- Open-topped body of a sealed 12 V supercapacitor bank, clamped from above in a vehicle's battery tray. 3,000 a year.
- Datum: centre of the tray's surface, z up.
- Tray: takes a base of 199 x 134 mm (long side along y) and should hold it without slack.
- Lid: seats at z = 138 on the same outline, corners R3. Its groove lies 1 to 3 mm inside the outline, is 9.5 mm deep and is filled with epoxy.
- Cell pack: stands on a plate 124 x 104 mm (long side along x) whose underside must lie at z = 7.7. Four bores of 10.7 mm, narrowing by 0.5° a side, open downwards at x = ±20.6, y = ±44 for bonding.
- Keep 28 mm vent openings in that plate clear, at x = 0 and ±41.2, y = ±24.
- Load: 137 N sideways from the pack's lower half in a 20 g shock.
- -40 to +65 °C, splashes; must be self-extinguishing to UL 94 V-0.

The V-0 demand and the volume lead to injection-moulded flame-retardant ABS.

The tray wants a full-size base. Ordinary draft of 0.5° over 137.5 mm would take 2.4 mm off it, so four slides form upright outer walls. The core is drafted, so the wall grows from about 2.5 mm at the rim to 3.6 mm at the floor.

A tongue 8 mm high and about 1 mm thick enters the lid's groove, with 0.4 mm for epoxy on its outer side.

Four hollow pegs, 10.5 mm tapering to 10.2, go into the pack's bores. Crossed ribs round each form a shoulder 3.2 mm above the floor's raised middle at z = 4.5, which puts the plate at 7.7. The pegs have less than 0.2 mm of play a side, filled with epoxy, so they take the 137 N of a shock: 34 N each, which bends a peg's root with about 4 MPa, far below the 40 MPa or so that ABS bears. Ribs and side stops, up to z = 18.5, stand 0.5 mm from the plate's edges and catch it should the pegs break.

Four feet stand 0.5 mm proud. The floor between them is dished by 1 mm and the gate is sunk in the dish, so only the feet bear on the tray.

The model, in build123d:

```python
"""Case."""

from build123d import *

DRAFT = 0.5
UP = (Align.CENTER, Align.CENTER, Align.MIN)
SIDES = (1, -1)
WIDTH = 134
SEAM_Z = 138
LENGTH = 199  # battery group U1R
CORNER_R, BOTTOM_R = 3, 2.5
FOOT_D, FOOT_H, FOOT_INSET = 16, 0.5, 20
RIM_WALL, FLOOR, INSIDE_R = 2.4, 3, 1.2
DISH_W, DISH_L, DISH_R, DISH_DEPTH = 110, 134, 10, 1  # keeps the floor's middle off the tray
GATE_SINK_D, GATE_SINK = 8, 0.3  # sinks the sprue's mark into the dish
TONGUE_H, LIP, BOND_LINE, LEAD_IN = 8, 1, 0.4, 0.4
RIB_T, RIB_H, ROOT_R, PACK_PLAY, STOP_W = 1.8, 15, 0.5, 0.5, 20
PEG_D, PEG_TIP_D, PEG_H, PEG_CHAMFER, SHOULDER_L, SHOULDER_H = 10.5, 10.2, 12, 0.8, 18, 4.2
CELL_PITCH = 41.2
ROW_Y = 24
STANDOFF_Y = 44
STANDOFF_XY = [(a * CELL_PITCH / 2, b * STANDOFF_Y) for a in SIDES for b in SIDES]
SPACER_W = 124
SPACER_L = 104
FLOOR_Z = FOOT_H + FLOOR
RIB_PITCH = SPACER_L + 2 * PACK_PLAY + RIB_T


def peg():
    """A hollow peg that is bonded into a bore of the cell pack; a cross of ribs is its shoulder."""
    with BuildPart() as part:
        Cone(PEG_D / 2, PEG_TIP_D / 2, PEG_H, align=UP)
        chamfer(part.edges().group_by(Axis.Z)[-1], PEG_CHAMFER)
        with BuildSketch():
            with PolarLocations(0, 2, angular_range=180):
                Rectangle(SHOULDER_L, RIB_T)
        extrude(amount=SHOULDER_H, taper=DRAFT)
        with BuildSketch(Plane.XY.offset(PEG_H)):
            Circle(PEG_D / 2 - RIB_T)
        extrude(amount=-PEG_H, taper=DRAFT, mode=Mode.SUBTRACT)
    return part.part


with BuildPart() as hollow:
    with BuildSketch(Plane.XY.offset(SEAM_Z + TONGUE_H)):
        Rectangle(WIDTH - 2 * RIM_WALL, LENGTH - 2 * RIM_WALL)
    extrude(amount=FLOOR_Z - SEAM_Z - TONGUE_H, taper=DRAFT)
    fillet(hollow.edges().filter_by(lambda edge: abs(edge.tangent_at().Z) > 0.9), INSIDE_R)
    with BuildSketch(Plane.XY.offset(FLOOR_Z)):  # ribs beside the pack's plate
        with GridLocations(0, RIB_PITCH, 1, 2):
            Rectangle(WIDTH, RIB_T)
    extrude(amount=RIB_H, taper=DRAFT, mode=Mode.SUBTRACT)
    fillet(hollow.edges().group_by(Axis.Z)[0], 2 * ROOT_R)
with BuildPart() as dish:
    with BuildSketch():
        RectangleRounded(DISH_W, DISH_L, DISH_R)
    extrude(amount=DISH_DEPTH, taper=60)
with BuildPart() as case:
    with BuildSketch(Plane.XY.offset(FOOT_H)):  # upright outside: slides form the four walls
        RectangleRounded(WIDTH, LENGTH, CORNER_R)
    extrude(amount=SEAM_Z - FOOT_H)
    fillet(case.edges().group_by(Axis.Z)[0], BOTTOM_R)
    with BuildSketch(Plane.XY.offset(SEAM_Z)):  # tongue for the lid's groove
        RectangleRounded(WIDTH, LENGTH, CORNER_R)
        offset(amount=-LIP - BOND_LINE)
    extrude(amount=TONGUE_H, taper=DRAFT)
    chamfer(case.edges().group_by(Axis.Z)[-1], LEAD_IN)
    add(hollow.part, mode=Mode.SUBTRACT)
    add(Pos(Z=FLOOR_Z) * dish.part)
    add(Pos(Z=FOOT_H) * dish.part, mode=Mode.SUBTRACT)
    with Locations((0, 0, FOOT_H + DISH_DEPTH)):
        Cylinder(GATE_SINK_D / 2, GATE_SINK, align=UP, mode=Mode.SUBTRACT)
    with Locations([(x, y, FLOOR_Z) for x, y in STANDOFF_XY]):
        add(peg())
    with BuildSketch(Plane.XY.offset(FLOOR_Z)):  # side stops for the pack's plate
        with GridLocations(SPACER_W + 2 * PACK_PLAY + RIB_T, 2 * ROW_Y, 2, 2):
            Rectangle(RIB_T, STOP_W)
    extrude(amount=RIB_H, taper=DRAFT)
    with GridLocations(WIDTH - 2 * FOOT_INSET, LENGTH - 2 * FOOT_INSET, 2, 2):
        Cylinder(FOOT_D / 2, FOOT_H, align=UP)

result = case.part
```
